A robot arm stands on a rail carriage, and this part joins the two; 1,500 a year are needed, for indoor use. Measured from the arm's upright axis, the 150 mm foot has four M8 bolts on a 132 mm circle at 45°, 135°, 225° and 315°, reaching 12 mm below its face, and two 8 mm pins, 16 mm long, on the same circle at 0° and 180°. The foot carries an O-ring of 117 mm mean diameter that needs a flat face. Below lies a channel-shaped saddle with side cheeks, 210 mm wide in x, 206 mm long in y and centred at x = 29 mm; four M6 screws come up through it at x = −41 and 99 mm, y = ±85 mm, and reach 8 mm past its top. The arm can tip or twist the joint with 204 N m, and the foot may stand at most 18 mm above the saddle.

Two bolt patterns have to meet in one flat piece, so I mill it from 6061 plate and anodise it. It covers saddle and cheeks exactly, at 210 × 206 mm.

The thickness is 15 mm. The M8 bolts then get 12 mm of thread, one and a half diameters. Tipping about the foot's edge loads each of the two far bolts with 204 / (2 × 0.122) = 0.84 kN, which is little for that thread.

The M6 holes come from below and are blind: 10 mm of thread and 12 mm of drilling leave 3 mm closed above. The M8 threads go right through, which is simpler to tap, and they lie outside the foot's O-ring.

The pin holes are 8 mm deep and 0.03 mm tight, so half of each pin stays proud to locate the foot. A 1.5 mm chamfer breaks the upper edge.

The model, in build123d:

```python
"""Adapter plate."""

import math
from build123d import *

PIN_PRESS = 0.03
METRIC = {2: (0.4, 2.4, 3.8, 1.5), 2.5: (0.45, 2.9, 4.5, 2), 3: (0.5, 3.4, 5.5, 2.5), 4: (0.7, 4.5, 7, 3),
          5: (0.8, 5.5, 8.5, 4), 6: (1, 6.6, 10, 5), 8: (1.25, 9, 13, 6)}
BOLT_R = 66
BOLT_ANGLES = (45, 135, 225, 315)
PIN_D = 8
CARRIAGE_X, CARRIAGE_WIDTH, CARRIAGE_LENGTH = 29, 210, 206
ADAPTER_THICK = 15
ADAPTER_CHAMFER = 1.5
ADAPTER_SCREWS = [(CARRIAGE_X + x, y) for x in (-70, 70) for y in (-85, 85)]  # from below
DOWN = (Align.CENTER, Align.CENTER, Align.MAX)


def polar(r, angle):
    return r * math.cos(math.radians(angle)), r * math.sin(math.radians(angle))


def circle_of(r, count, start=0):
    return [polar(r, start + k * 360 / count) for k in range(count)]


def on(z, spots):
    return [Pos(x, y, z) for x, y in spots]


def under(z, spots):
    return [Pos(x, y, z) * Rot(180, 0, 0) for x, y in spots]


def bore(places, d, depth):
    with Locations(*places):
        Cylinder(d / 2, depth, align=DOWN, mode=Mode.SUBTRACT)


def tap(places, d, depth):
    """Blind threads, with two pitches of tap drill below them."""
    bore(places, d, depth)
    bore(places, d - METRIC[d][0], depth + 2 * METRIC[d][0])


BOLTS, PINS = [polar(BOLT_R, a) for a in BOLT_ANGLES], circle_of(BOLT_R, 2)

with BuildPart() as plate:
    with BuildSketch(), Locations((CARRIAGE_X, 0)):
        RectangleRounded(CARRIAGE_WIDTH, CARRIAGE_LENGTH, 2)
    extrude(amount=-ADAPTER_THICK)
    chamfer(plate.edges().group_by(Axis.Z)[-1], ADAPTER_CHAMFER)
    bore(on(0, BOLTS), 8, ADAPTER_THICK)
    bore(on(0, PINS), PIN_D - PIN_PRESS, 8)
    tap(under(-ADAPTER_THICK, ADAPTER_SCREWS), 6, 10)

result = plate.part
```
